- Twelve transformers in each column isolate the car from the mains. Two of these parts close round each coil and carry its flux: 24,000 a year.
- Coil former: the bore is 22.6 x 32.6 mm at its narrowest, and 54 mm long.
- The windings reach 13.6 mm out from the faces of the part that fills the bore.
- Electrical duty: 54 V rms a turn, 112 kHz at the lowest, eight primary turns.
- The primary must show about 20 microhenry, because the resonant circuit uses that current.
- Peak flux density no more than 0.2 T, to limit heating.
- The pair stands upright between circuit board and lid, 76.5 mm apart, in forced air.

At 112 kHz only ferrite keeps the losses low, so the part is pressed from MnZn powder, fired and ground. Two equal E halves need just one die.

The middle leg is 22 x 32 and slides into the bore with 0.3 a side. Peak flux there is 54 / (4.44 x 112,000 x 0.000704) = 0.154 T. The outer legs are 11 wide, half the middle one. The yoke is 10.5 and slightly tighter, at 0.16 T, still under the limit.

Each window is 14 wide, 0.4 more than the windings, and 27.3 deep, 0.3 more than half the coil former's length. A depth of 27 leaves the coil former no play at its ends: if it is moulded slightly long, or a window is fired slightly shallow, the outer legs don't meet. With 27.3 it has 0.6 of play. That makes a half 72 x 32 x 37.8, and the pair 75.6 high, 0.9 under the lid.

The middle leg is ground 2.15 short, so a pair has a gap of 4.3. A gap of 3 seems enough: eight turns then give 64 x 1.257e-6 x 0.000704 / 0.003 = 19 microhenry. But the field bulges round the gap. With 54.6 as the length of both windows, that multiplies the figure by 1 + 3 / 704^0.5 x ln(2 x 54.6 / 3) = 1.4: about 26.5 microhenry, a third over the 20 needed. With a gap of 4.3 the factor is 1 + 4.3 / 704^0.5 x ln(2 x 54.6 / 4.3) = 1.52, and the primary shows 1.52 x 64 x 1.257e-6 x 0.000704 / 0.0043 = 20 microhenry. For so wide a gap the formula can be a tenth out, and grinding only lowers the figure. So the first pairs must start 1.8 short, where the same sums give 23, and be measured with a wound coil and ground until they show 20; that settles the depth.

The model, in CadQuery:

```python
"""Transformer core."""

import cadquery as cq

CORE_LONG, CORE_WIDE, CORE_HIGH, CORE_LEG, CORE_WINDOW = 72, 32, 37.8, 22, (14, 27.3)  # each window is 0.3 deeper than half the coil former
CORE_GAP = 4.3  # of a pair, in the middle leg: about 20 microhenry across the primary

result = (
    cq.Workplane("XY")
    .box(CORE_LONG, CORE_WIDE, CORE_HIGH, centered=(True, True, False))
    .translate((0, 0, -CORE_HIGH))
    .cut(
        cq.Workplane("XY")
        .rarray(CORE_LEG + CORE_WINDOW[0], 1, 2, 1)
        .rect(CORE_WINDOW[0], CORE_WIDE)
        .extrude(-CORE_WINDOW[1])
    )
    .cut(cq.Workplane("XY").rect(CORE_LEG, CORE_WIDE).extrude(-CORE_GAP / 2))
)
```
